The chassis floor of an indoor robot carries two 13.2 kg batteries and ties the two side walls together. Positions are in mm from the middle of the drive axle, x rearward and y sideways.

- Side walls: 10 mm thick, inner faces at y ±172, standing on the floor. Each has M5 threads in its lower edge at x −105, −55, 60, 160 and 275, y ±177.
- Battery tray: lies on top and is held by M4 screws at x 71 and 211, y ±100.
- Body skin: lies flat against the underside, so nothing may stand proud there. M5 screws come up through it at (−80, ±120) and (272, ±130).
- Room on the skin's flat: x −126 to 294, y ±194.
- Load: the batteries' weight, three times over at door sills.
- Indoor use; 20 a year.

The floor has to span 344 mm between the side walls under 26.4 kg of batteries. At three times their weight, a strip as wide as the 197 mm batteries sees 777 N × 344 / 8 = 33 Nm. In 5 mm plate that is 33,400 / (197 × 5² / 6) = 41 MPa, low for 6061-T6.

The plate is a plain rectangle, 417 × 376 mm, laser-cut with 5 mm corners. It needs no folds, because the side walls stiffen its edges. It reaches 6 mm past their outer faces, which leaves 11 mm of metal outside the screw line.

The ten wall screws are countersunk from below, so the skin lies flat over them. The tray's four M4 and the skin's four M5 threads are tapped straight through the plate, so no loose nuts are needed under the batteries. All these holes are made in a jig after cutting.

The model, in FreeCAD:

```python
"""Floor plate."""

import FreeCAD as App
import Part
from FreeCAD import Vector

LEFT, RIGHT = -1, 1
SIDES = (LEFT, RIGHT)


def mirrored(*points):
    """Each (x, y) on the left and on the right."""
    return [(x, side * y) for x, y in points for side in SIDES]


def corners(length, width, centre=(0, 0)):
    return [(centre[0] + a * length / 2, centre[1] + b * width / 2) for a in SIDES for b in SIDES]


CLEARANCE = {2: 2.4, 2.5: 2.9, 3: 3.4, 4: 4.5, 5: 5.5, 6: 6.6, 8: 9}
SINK_RATIO = 2.24  # ISO 10642 head to thread
BELLY_SCREWS = mirrored((-80, 120), (272, 130))
FLOOR_T = 5
FLOOR_X = (-125, 292)
FLOOR_HALF_W = 188
SIDE_Y = 172
SIDE_T = 10
SIDE_MID = SIDE_Y + SIDE_T / 2
FLOOR_SCREW_X = (-105, -55, 60, 160, 275)
BATTERY_X = 141
TRAY_SCREWS = corners(140, 200)


def drilled(points, diameter, depth):
    return [Part.makeCylinder(diameter / 2, depth, Vector(x, y, 0)) for x, y in points]


def countersunk(points, thread, depth):
    """Screw holes with their heads sunk into the underside."""
    radius = CLEARANCE[thread] / 2
    sink_radius = SINK_RATIO * thread / 2
    sinks = [
        Part.makeCone(sink_radius, radius, sink_radius - radius, Vector(x, y, 0))
        for x, y in points
    ]
    return drilled(points, CLEARANCE[thread], depth) + sinks


FLOOR_SCREWS = mirrored(*[(x, SIDE_MID) for x in FLOOR_SCREW_X])
TRAY_THREADS = [(BATTERY_X + x, y) for x, y in TRAY_SCREWS]

floor = Part.makeBox(
    FLOOR_X[1] - FLOOR_X[0], 2 * FLOOR_HALF_W, FLOOR_T, Vector(FLOOR_X[0], -FLOOR_HALF_W, 0)
)
upright = [e for e in floor.Edges if abs(e.BoundBox.ZLength - FLOOR_T) < 0.01]
floor = floor.makeFillet(5, upright)
floor = floor.cut(
    countersunk(FLOOR_SCREWS, 5, FLOOR_T)
    + drilled(BELLY_SCREWS, 5, FLOOR_T)
    + drilled(TRAY_THREADS, 4, FLOOR_T)
)

result = floor.removeSplitter()
Part.show(result)
```
